Each pair of legs on a spraying drone is tied together by a straight bar. The front bar also carries pump, camera and radar.

- Both ends sit in plastic sockets of 20.1 mm bore, 20 mm deep. The socket floors are 328.6 mm apart.
- An M4 bolt crosses each socket 10 mm from its floor; the two bolts are parallel.
- A hard landing spreads the legs and pulls the bar with 135 N.
- The equipment weighs 0.9 kg, which is about 27 N at 3 g, near the middle. It is held by clamps that squeeze the bar.
- Wet with spray liquid, and rinsed daily.
- Needed: 600 a year.

The sockets fix the outside at 20 mm, the length at 328.6 mm and the bolt holes, so material and wall remain. I take drawn tube in 6063-T6 with a 1.2 mm wall, sawn square, drilled 4.5 mm in a jig and anodised against the spray.

Bending is slight: 27 N x 328 / 4 = 2.2 N m, and with a section modulus of 314 mm³ that is 7 MPa. The bolts press on the walls with 135 / (2 x 4 x 1.2) = 14 MPa. Neither load sets the wall. The spare strength is there for the squeeze of the clamps and for knocks, and the bar still weighs only 63 g. A solid bar would weigh over four times as much for nothing.

The model, in build123d:

```python
"""Crossbar."""

import math
from build123d import *

CLEAR = {3: 3.4, 4: 4.5, 5: 5.5}
LEG_D = 20
LEG_WALL = 1.2
LEG_BEND = 22
LEG_SHIN = 111
TEE_SKEW = 5
TEE_D = 26
TEE_STOP = 20
TEE_BOLT = 30
FOOT_AT = (254, 226, TEE_D / 2)
CROSSBAR_Z = 332


def sin(a):
    return math.sin(math.radians(a))


def cos(a):
    return math.cos(math.radians(a))


def rod(start, end, d, mode=Mode.ADD):
    """A round boss or hole from point to point."""
    way = Vector(end) - Vector(start)
    add(Solid.make_cylinder(d / 2, way.length, Plane(start, z_dir=way)), mode=mode)


def bore(start, end, d):
    rod(start, end, d, Mode.SUBTRACT)


SHIN_SPLAY = math.degrees(math.atan2(sin(LEG_BEND), cos(LEG_BEND) * cos(TEE_SKEW)) + math.asin(sin(TEE_SKEW) / math.hypot(cos(LEG_BEND) * cos(TEE_SKEW), sin(LEG_BEND))))
SHIN_WAY = Vector(sin(SHIN_SPLAY) * cos(TEE_SKEW), sin(TEE_SKEW), -cos(SHIN_SPLAY) * cos(TEE_SKEW))
LEG_WAY = SHIN_WAY * cos(LEG_BEND) - Vector(cos(SHIN_SPLAY), 0, sin(SHIN_SPLAY)) * sin(LEG_BEND)
KNEE = Vector(FOOT_AT) - SHIN_WAY * LEG_SHIN


def on_leg(z):
    return KNEE + LEG_WAY * (z - KNEE.Z) / LEG_WAY.Z


CROSSBAR_L = 2 * (on_leg(CROSSBAR_Z).X - TEE_STOP)
CROSSBAR_HOLES = [TEE_BOLT - TEE_STOP, CROSSBAR_L - TEE_BOLT + TEE_STOP]
d = LEG_D
wall = LEG_WALL
length = CROSSBAR_L
cross = CROSSBAR_HOLES
hole = CLEAR[4]
key = None

with BuildPart() as part:
    rod((0, 0, 0), (length, 0, 0), d)
    bore((0, 0, 0), (length, 0, 0), d - 2 * wall)
    for x in cross:
        bore((x, -d, 0), (x, d, 0), hole)
    if key:
        bore((key[0], 0, 0), (key[0], 0, key[1] * d), key[2])

result = part.part
```
